Requirements for the front closure of a 25 mm air cylinder, which also guides and seals its 10 mm rod. Depths in mm from the closure's inner end.
- Housing: 26 mm seat; from depth 10.1 a cone, 30 degrees to the axis, opens it to 27 mm at depth 11.
- Retention: a DIN 472 27 × 1.2 ring, inner face at depth 15. The closure must always let it find its groove.
- Air: a 6 mm cross drilling enters the seat between depths −2 and 4, and must stay open to the chamber.
- Bought parts to hold: wrapped bush 10 × 12 × 8; rod seal with wiper, 10 × 16 × 4; O-ring 23 × 1.5 against the 26 mm seat.
- Pressure to 10 bar, so 453 N outward.
- The moving piston stops 1 mm short of the inner end.
- 3,000 a year.

Bush, rod seal and outer seal must share one axis, or the rod runs hard on one side. So the gland is turned from 6061-T6, with spigot, bush seat and both seal grooves cut in one chucking.

It is 15 mm long, right up to the retaining ring. The first 4 mm are reduced to 18 mm, which leaves a 4 mm wide gap all round for the air. Behind that a 25.9 mm spigot carries the O-ring groove. Its 23.6 mm floor squeezes the 1.5 mm cord by a fifth.

Inside, the bush fills the first 8 mm. A lip of 10.5 mm bore separates it from the rod seal's groove, and a 13.5 mm opening lets the wiper reach the rod. The outer cone stays 0.2 mm short of the housing's cone. The gland therefore never seats before the ring can snap in, and air pressure then pushes it against the ring.

The part in OpenSCAD (millimetres):

```openscad
// Gland.

$fn = 96;

eps = 0.01;
LEAD_IN = 0.3;  // mouths of holes and ends of turned pieces
BODY_L = 91.5;  // the housing's front face; this and CLIP_Y are measured from its rear face
// the housing's seat, and the slope to the axis of the cone that leads the O-ring in
SEAT_D = 26;
SEAT_ANGLE = 30;
// the gland's O-ring passes the ring's groove untouched
CLIP_BORE_D = 27;
CLIP_BORE_L = 7.5;
CLIP_Y = 88;
SLIP = 0.1;  // play of the spigot in the housing's seat, on the diameter
CORD_DEPTH = 1.2;
CORD_GROOVE_W = 2;
GLAND_L = 15;
GLAND_NOSE_D = 18;
GLAND_NOSE_L = 4;
GLAND_GROOVE_AT = 6.5;
GLAND_Y = CLIP_Y - GLAND_L;
GLAND_PLAY = 0.2;  // between its cone and the bore's, so that the retaining ring always finds its groove
// H7, for a wrapped bush ISO 3547 10 x 12 x 8
BEARING_D = 12;
BEARING_L = 8;
GLAND_LIP_D = 10.5;
// for a 10 x 16 rod seal
ROD_SEAL_D = 16;
ROD_SEAL_L = 4;
ROD_SEAL_AT = 9.5;
GLAND_MOUTH_D = 13.5;
GLAND_COLLAR_D = 26.8;

// A turned shape's half section, from [diameter, z] corners.
module half_section(points) {
    polygon([for (p = points) [p[0] / 2, p[1]]]);
}

// The half section of a hole of [diameter, depth] steps, down from z = 0, with a chamfered mouth.
module stepped_hole(steps, mouth = LEAD_IN) {
    wide = steps[0][0] + 2 * mouth;
    last = len(steps) - 1;
    half_section([
        [0, eps], [wide, eps], [wide, 0],
        for (i = [0:last], z = [i == 0 ? mouth : steps[i - 1][1], steps[i][1]])
            [steps[i][0], -z],
        [0, -steps[last][1]]
    ]);
}

// How far beyond its wide end a seat's cone has narrowed to d.
function cone_at(wide, d) = (wide - d) / 2 / tan(SEAT_ANGLE);

// The groove for an O-ring that seals in that bore.
module cord_groove(bore, start) {
    floor_d = bore - 2 * CORD_DEPTH;
    half_section([
        [floor_d, start], [bore, start],
        [bore, start + CORD_GROOVE_W], [floor_d, start + CORD_GROOVE_W]
    ]);
}

module gland_profile() {
    seat = BODY_L - CLIP_BORE_L + GLAND_PLAY - GLAND_Y;
    spigot = SEAT_D - SLIP;
    half_section([
        [0, 0],
        [GLAND_NOSE_D - 2 * LEAD_IN, 0],
        [GLAND_NOSE_D, LEAD_IN],
        [GLAND_NOSE_D, GLAND_NOSE_L],
        [spigot - 2 * LEAD_IN, GLAND_NOSE_L],
        [spigot, GLAND_NOSE_L + LEAD_IN],
        [spigot, seat - cone_at(CLIP_BORE_D, spigot)],
        [GLAND_COLLAR_D, seat - cone_at(CLIP_BORE_D, GLAND_COLLAR_D)],
        [GLAND_COLLAR_D, GLAND_L],
        [0, GLAND_L]
    ]);
}

// Its nose, at z = 0, lets the air pass round it
module gland() {
    rotate_extrude()
        difference() {
            gland_profile();
            cord_groove(SEAT_D, GLAND_GROOVE_AT);
            mirror([0, 1])
                stepped_hole([
                    [BEARING_D, BEARING_L],
                    [GLAND_LIP_D, ROD_SEAL_AT],
                    [ROD_SEAL_D, ROD_SEAL_AT + ROD_SEAL_L]
                ]);
            translate([0, GLAND_L])
                stepped_hole([[GLAND_MOUTH_D, GLAND_L - ROD_SEAL_AT]]);
        }
}

gland();
```
